- Covers a hydraulic oil tank and carries what stands on it, in a dusty hall.
- Datum: tank middle, seen from above.
- Tank rim: 600 x 400 outside, corners of radius 6; long walls 340 apart outside. M6 screws at x 0, ±142.5 and ±285 with y ±185, and at x ±285, y 0.
- Bell housing at (-60, 0): neck 243, rim 350, four M10 on a 300 circle at 0, 90, 180 and 270°. With motor and pump it weighs about 77 kg: 755 N.
- Return filter at (172, 116): spigot 68, two M6 at x ±45 from its centre.
- Filler at (-238, -127): basket 28, three light M4 screws on a 41 circle at 30, 150 and 270°.
- Pressure fitting at (174, -100): M22 thread, clamped from both sides.
- Bell housing and filter must unbolt from above, with nobody holding a nut.
- 300 a year.

A flat plate is enough, because the heavy load hardly bends it. The bell housing's rim is 350 across and the long walls 340, so the rim reaches 5 past each wall and the weight goes down into them.

I laser cut the lid from 3 mm S355 and powder coat it against rust. The outline follows the tank rim, with twelve 6.6 holes for the M6 screws.

The 244 opening leaves 0.5 a side round the bell's neck and so centres it. The other openings are 69 for the filter, 30 for the filler and 22.5 for the pressure fitting.

An M10 thread would get only 3 / 1.5 = 2 turns in this sheet. The bell and filter therefore screw into weld nuts under the lid, whose pilots sit in holes of 12.5 and 8. The filler's light M4 screws get 3 / 0.7 = 4 turns, so their holes are tapped directly.

The model, in build123d:

```python
"""Lid."""

from math import cos, radians, sin
from build123d import *

M4 = (4, 0.7)
CLEAR = {3: 3.4, 4: 4.5, 5: 5.5, 6: 6.6, 8: 9, 10: 11, 16: 18.5}
WELD_NUT = {6: (11, 5, 8, 0.9), 10: (17, 8, 12.5, 1.3)}  # DIN 929: flats, height, the hole for its pilot and the pilot's length
TANK_L = 540
TANK_W = 340
RIM = 30
CORNER_R = 6
LID_L = TANK_L + 2 * RIM
LID_W = TANK_W + 2 * RIM
LID_T = 3
LID_SCREW_X, LID_SCREW_Y = (TANK_L + RIM) / 2, (TANK_W + RIM) / 2
LID_SCREWS_FRONT, LID_SCREWS_BACK = ([(k * LID_SCREW_X / 2, s * LID_SCREW_Y) for k in (-1, 0, 1)] for s in (-1, 1))
LID_SCREWS_END = [(s * LID_SCREW_X, k * LID_SCREW_Y) for s in (-1, 1) for k in (-1, 0, 1)]
LID_SCREWS = LID_SCREWS_FRONT + LID_SCREWS_BACK + LID_SCREWS_END
FILLER_X = -238
FILLER_Y = -127
FILLER_HOLE_D = 30
FILLER_PCD = 41
AXIS_X = -60
FLANGE_PCD = 300
BELL_HOLE_D = 244
INLET_X = 174
INLET_Y = -100
BULKHEAD_HOLE_D = 22.5
FILTER_X = 172
FILTER_Y = 116
FILTER_CENTRES = 90
FILTER_BOLTS = [(s * FILTER_CENTRES / 2, 0) for s in (-1, 1)]
FILTER_HOLE_D = 69
CUT = Mode.SUBTRACT


def polar(r, angle):
    return r * cos(radians(angle)), r * sin(radians(angle))


def circle_of(d, count, start=0):
    return [polar(d / 2, start + 360 * k / count) for k in range(count)]


BELL_SCREWS = circle_of(FLANGE_PCD, 4)
FILLER_SCREWS = circle_of(FILLER_PCD, 3, 30)

with BuildPart() as p:
    with BuildSketch():
        RectangleRounded(LID_L, LID_W, CORNER_R)
        with Locations(*LID_SCREWS):
            Circle(CLEAR[6] / 2, mode=CUT)
        with Locations((AXIS_X, 0)):
            Circle(BELL_HOLE_D / 2, mode=CUT)
            with Locations(*BELL_SCREWS):
                Circle(WELD_NUT[10][2] / 2, mode=CUT)
        with Locations((FILTER_X, FILTER_Y)):
            Circle(FILTER_HOLE_D / 2, mode=CUT)
            with Locations(*FILTER_BOLTS):
                Circle(WELD_NUT[6][2] / 2, mode=CUT)
        with Locations((FILLER_X, FILLER_Y)):
            Circle(FILLER_HOLE_D / 2, mode=CUT)
            with Locations(*FILLER_SCREWS):
                Circle(M4[0] / 2, mode=CUT)
        with Locations((INLET_X, INLET_Y)):
            Circle(BULKHEAD_HOLE_D / 2, mode=CUT)
    extrude(amount=LID_T)

result = p.part
```
